Link a pipette's volume wheel to its slipping clutch. The wheel must snap on from above and come off with a firm pull, while this part stays in.

Heights in mm from the underside of the neck nut's lip, which holds the part down (lip 1.5 thick, 10.6 bore):
- At −9, the clutch ring pushes up with 9 to 11 N. Its face has eight radial ramps, 2 wide and 0.85 high.
- Below the lip, the frame's bore is 12.3.
- The 7 mm spindle ends at −6. The button's stem, 7.3 across, comes down to −5.5.
- The wheel's socket narrows to 10.06 across at its ceiling, 8.5. Inside hang two opposite arms, between radii 3.85 and 4.8, 2.4 wide at the ceiling and tapering evenly to 2.1 at their ends. Above the socket's mouth, at 1.9, they join its wall. They end at −5.6; their barbs reach a radius of 5.2 and catch upward at −4.1.

The arms bring the torque, up to an estimated 100 N·mm. Autoclave, 121 °C. 20,000 a year.

Everything here sits round the button's stem, so the hub is a stepped tube. The lower body, 12 mm across, turns in the frame's bore. Its shoulder bears under the nut's lip and takes the clutch spring's push. Above it, a 10 mm tube passes through the lip into the wheel's socket.

Eight V-notches in the lower face match the clutch ring's ramps.

Two slots, 2.6 mm wide at the top and narrowing with the arms to 2.3 at the floor, take the wheel's arms and the torque: 100 / (2 × 4.4) = 11 N on each. In the upper tube they cut right through, because the arms join the socket's wall there, and below its mouth the wall left outside them would be under 0.2 mm. In the thicker body about 1 mm of wall remains. Windows there let the barbs spring out under a ledge, with 0.35 mm of catch and 0.15 mm of play.

PPS-GF40 is stiff enough for the thin ledges and keeps its size in steam. It is moulded, with two slides for the windows.

CAD program (build123d, mm):

```python
"""Clutch hub. z = 0 is its lower face, at -9 in the brief; the lip's underside is at z = 9.
CLUTCH_H, HUB_H and BARB_H count from the handle's foot, 109.5 below the lip's underside."""

from build123d import *

CLUTCH_H, CLUTCH_L, CLUTCH_R, RAMPS, RAMP_W, RAMP_RISE = 97, 3.5, 5.9, 8, 2, 0.85
HUB_H, HUB_FLANGE, HUB_L = CLUTCH_H + CLUTCH_L, 9, 17.5
ARM_W = 2.4
ARM_R = 4.8
BARB_H = 105.4
BARB_L = 1.5


def outline(plane, *points):
    """A closed sketch through (u, v) or (u, v, corner radius)."""
    with BuildSketch(plane) as sketch:
        Polygon(*[p[:2] for p in points], align=None)
        for u, v, radius in (p for p in points if len(p) == 3):
            fillet(sketch.vertices().sort_by_distance((u, v, 0))[0], radius)
    return sketch.sketch


def profile(*points):
    """The half section (r, z) of a round piece."""
    return outline(Plane.XZ, *points)


def spaced(count, first=0):
    return [first + k * 360 / count for k in range(count)]


def ramps(z):
    """The clutch's face teeth."""
    with BuildPart() as teeth:
        for angle in spaced(RAMPS, 180 / RAMPS):
            plane = Plane.YZ.rotated((0, 0, angle))
            extrude(outline(plane.offset(3), (-RAMP_W / 2, z), (RAMP_W / 2, z), (0, z + RAMP_RISE)), 4)
    return teeth.part


def arm_slab(top, width):
    """The room that the volume wheel's arms take across the hub, narrowing downward from a height."""
    return outline(Plane.YZ, (-width / 2, top), (0.2 - width / 2, top - 19), (width / 2 - 0.2, top - 19), (width / 2, top))


# Carries the volume wheel, and bears under the neck nut
catch_h, slot = BARB_H - HUB_H + 0.15, ARM_R + 0.05
floor = catch_h - BARB_L - 0.4
with BuildPart() as hub:
    revolve(profile((3.7, 0), (CLUTCH_R + 0.1, 0), (CLUTCH_R, HUB_FLANGE), (5.05, HUB_FLANGE), (4.95, HUB_L), (3.9, HUB_L)))
    add(ramps(0), mode=Mode.SUBTRACT)
    with BuildPart(mode=Mode.SUBTRACT):  # slots for the arms, and windows for their barbs
        extrude(arm_slab(HUB_L, ARM_W + 0.2), 7, both=True)
        side = [(7, floor), (7, catch_h), (slot, catch_h), (slot + 0.05, HUB_FLANGE), (7, HUB_FLANGE), (7, HUB_L)]
        extrude(outline(Plane.XZ, *side, *[(-x, z) for x, z in side[::-1]]), 2, both=True, mode=Mode.INTERSECT)

result = hub.part
```
